Twelve tube holders whirl at 3,500 rpm inside this bowl. It must hold a spill, and a holder that breaks loose with ½ × 0.052 kg × (41.7 m/s)² = 45 J.

Heights are from the bowl's seat, on four M5 posts on radius 73, at 45° and every 90°. The holders pivot on radius 96 at height 101, and their ends swing 88.5 mm from the pivots, from straight down to straight out. A sponge seal, 6 mm thick, hangs under the deck at height 124, between radii 185.7 and 197.7.

The motor stands in the middle. Its mounting nuts reach radius 55.6, above the seat, and sway by 2.5 mm. A motor cover seals on the floor out to radius 81. Three air ducts, 20 mm across, pass the floor on radius 94 at 130°, 150° and 170°. Their flanges stand 3 mm above it. An M4 earth stud goes on radius 71 at 68°. The lock stands 198 mm in front of the axis.

The inside is wiped with 70% ethanol. We build 2,000 a year and want no press tool.

A round steel bowl can be spun over a former, so it needs no press tool. I use 1.5 mm DC01, a soft steel that spins well, and powder coat it against spills and ethanol. The earth stud's hole, and a ring 12 mm across round it on the underside, are masked, since the coat would insulate the bowl from its earth lead. Whether 1.5 mm stops a loose holder of 45 J is to be tested.

The wall follows the holders. From a flat floor it rises on an inner radius of 98.5 mm, centred on radius 96 and 1 mm below the pivots. With the motor centred, that leaves 10 mm or more to the holders' ends through the whole swing. The holders sway with the motor, and 2.5 mm of sway leaves 7.5 mm, less what the motor tilts. The curve also avoids a tight corner that would be hard to clean.

Nothing pierces the wall, where fragments and spray strike. All holes are in the floor. Up to the ducts' flanges it holds about 50 mL, or three full 15 mL tubes. A larger spill runs out through the ducts under the machine, so the bench must then be wiped too. The opening for the motor is 124 mm across, which leaves almost 4 mm to the mounting nuts at full sway.

The edge stands 119.8 mm high, at an inner radius of 194.5 mm. It meets the seal within its width and squeezes it from 6 to 4.2 mm.

The model, in build123d:

```python
"""Bowl. Its wall follows the swing of the tube holders. It is unbroken there, and its edge is sealed to the deck.

z = 0 is the bench, 38 mm below the bowl's seat. The front is -y, and angles run from +x toward +y.
"""

from math import cos, radians, sin, tan
from build123d import *

SIDES = (-1, 1)
ON_FLOOR = (Align.CENTER, Align.CENTER, Align.MIN)
CLEAR = {2.5: 2.9, 3: 3.4, 4: 4.5, 5: 5.5}


def polar(r, angle):
    return r * cos(radians(angle)), r * sin(radians(angle))


BASE_Z = 16
SHEET_T = 2
FLOOR_Z = BASE_Z + SHEET_T
SPACERS, SPACER_H = [polar(73, a) for a in range(45, 360, 90)], 20
BOWL_Z, BOWL_T, BOWL_R, BOWL_TOP, BOWL_HOLE = FLOOR_Z + SPACER_H, 1.5, 194.5, 157.8, 62
BOWL_STUD = polar(71, 68)
DUCTS = [polar(94, a) for a in (130, 150, 170)]
DUCT_D = 20
PIVOT_R = 96


def strip(points, t, *radii):
    """The section of a wall of thickness t along a centre line whose corners have these radii."""
    points = [Vector(p) for p in points]
    ways = [(b - a).normalized() for a, b in zip(points, points[1:])]
    across = [Vector(-w.Y, w.X) * (t / 2) for w in ways]
    with BuildSketch() as s:
        with BuildLine():
            for side in SIDES:
                here = points[0] + across[0] * side
                for k, r in enumerate(radii):
                    reach = r * tan(radians(ways[k].get_angle(ways[k + 1])) / 2)
                    start = points[k + 1] - ways[k] * reach + across[k] * side
                    Line(here, start)
                    here = points[k + 1] + ways[k + 1] * reach + across[k + 1] * side
                    TangentArc(start, here, tangent=ways[k])
                Line(here, points[-1] + across[-1] * side)
            for k in (0, -1):
                Line(points[k] - across[k], points[k] + across[k])
        make_face()
    return s.sketch


def holes(places, d, plane=Plane.XY, depth=400):
    """Holes from a plane, along its normal."""
    with Locations(plane), Locations(*places):
        Cylinder(d / 2, depth, align=ON_FLOOR, mode=Mode.SUBTRACT)


floor, r = BOWL_Z + BOWL_T / 2, BOWL_R + BOWL_T / 2
with BuildPart() as p:
    with BuildSketch(Plane.XZ):
        add(strip([(BOWL_HOLE, floor), (r, floor), (r, BOWL_TOP)], BOWL_T, r - PIVOT_R))
    revolve()
    holes(SPACERS, CLEAR[5])
    holes([BOWL_STUD], 4)
    holes(DUCTS, DUCT_D)

result = p.part
```
